- Pivot support for one lever of a mechanical person scale; four per scale, 80,000 a year.
- The lever is a 2.5 mm strip on edge. It rests on this part by a right-angled notch, 3 mm deep with a 1 mm root radius, and rocks about 3°.
- Pivot line: 40.5 mm above the flat floor of a 1.5 mm steel pan, square to the lever.
- Load: up to 1,630 N straight down, from a heavy person standing over one corner.
- The lever must not wander sideways off its seat, nor rub.
- The pan's wall rises only about 7 mm outside the pivot line; inward, under the lever, the floor is free.
- Dry indoor air, no maintenance, and friction low enough for a reading to the kilogram.

A knife edge gives the least friction for a 3° rock, and 1,630 N on 2.5 mm of lever calls for hard steel. I stamp and bend the part from 2 mm C45, harden it to 52 HRC and grind the edge afterwards. Its included angle is 60° in a 90° notch, which leaves 15° of freedom each way.

The edge is 3.4 mm wide and stands between two reliefs, so the grinding wheel can run out past its ends. That neck sees 1,630/(3.4 × 2) = 240 MPa; the bend, 4 mm off the load's line, up to 1,630 × 4/16 = 410 MPa.

Two horns rise 3 mm above the edge, one on each side of the lever. They keep it on its seat with about 1.2 mm of play a side.

The upright widens from 15 mm at the top to 24 mm at the foot. The foot turns inward, because the pan's wall leaves no room outside, and takes two 3 mm rivets 11 mm apart.

The model, in CadQuery:

```python
"""Fulcrum. Angle with a knife edge between two horns. The edge is the origin and +y is up, so the pan's floor is at y = -40.5; the foot lies toward +z."""

from math import radians, tan
import cadquery as cq

SHEET = 1.5
STOUT = 2
RIVET_HOLE = 3.2
FOOT_H = 9
FLOOR_Z = FOOT_H + SHEET
KNIFE_Z = 51
KNIFE_BEVEL = 30
NOTCH = 3
FULCRUM_W, FULCRUM_RIVETS = 24, [(-5.5, 11), (5.5, 11)]
KNIFE_W = 3.4
GROUND_W = 4.4


def both_sides(*corners):
    """The right half of a figure, and its mirror image."""
    return [*corners, *[(-x, y) for x, y in reversed(corners) if x]]


def bevels(y, way, t, width):
    """What the wheel takes off both faces to leave a knife edge at y, pointing up (1) or down (-1)."""
    run = t / 2 / tan(radians(KNIFE_BEVEL))
    upper = (
        cq.Workplane("YZ")
        .polyline([(y, 0), (y, t / 2), (y - way * run, t / 2)])
        .close()
        .extrude(width / 2, both=True)
    )
    return upper, upper.mirror("XY")


floor, half, knife = FLOOR_Z - KNIFE_Z, FULCRUM_W / 2, KNIFE_W / 2
inner = 1.5 * STOUT
outer = inner + STOUT
bend_y, bend_z = floor + outer, outer - STOUT / 2

# The bent sheet
result = (
    cq.Workplane("YZ")
    .moveTo(NOTCH, -STOUT / 2)
    .lineTo(bend_y, -STOUT / 2)
    .tangentArcPoint((floor, bend_z), relative=False)
    .lineTo(floor, 17)
    .lineTo(floor + STOUT, 17)
    .lineTo(floor + STOUT, bend_z)
    .tangentArcPoint((bend_y, STOUT / 2), relative=False)
    .lineTo(NOTCH, STOUT / 2)
    .close()
    .extrude(half, both=True)
)

# The outline, with the horns and the notch rounded
corners = both_sides(
    (half, floor),
    (half, floor + 12),
    (7.5, NOTCH),
    (knife + 0.2, NOTCH),
    (knife + 2.6, -2.4),
    (knife, -2.4),
    (knife, 0),
)
outline = (
    cq.Workplane("XY")
    .workplane(offset=-20)
    .polyline(corners)
    .close()
    .extrude(40)
    .edges("|Z")
    .edges(">>Y[-1] or >>Y[-3]")
    .fillet(1)
)
result = result.intersect(outline)

# Rivet holes in the foot
result = result.cut(
    cq.Workplane("XZ").pushPoints(FULCRUM_RIVETS).circle(RIVET_HOLE / 2).extrude(-floor)
)

# The ground knife edge
upper, lower = bevels(0, 1, STOUT, GROUND_W)
result = result.cut(upper).cut(lower)
```
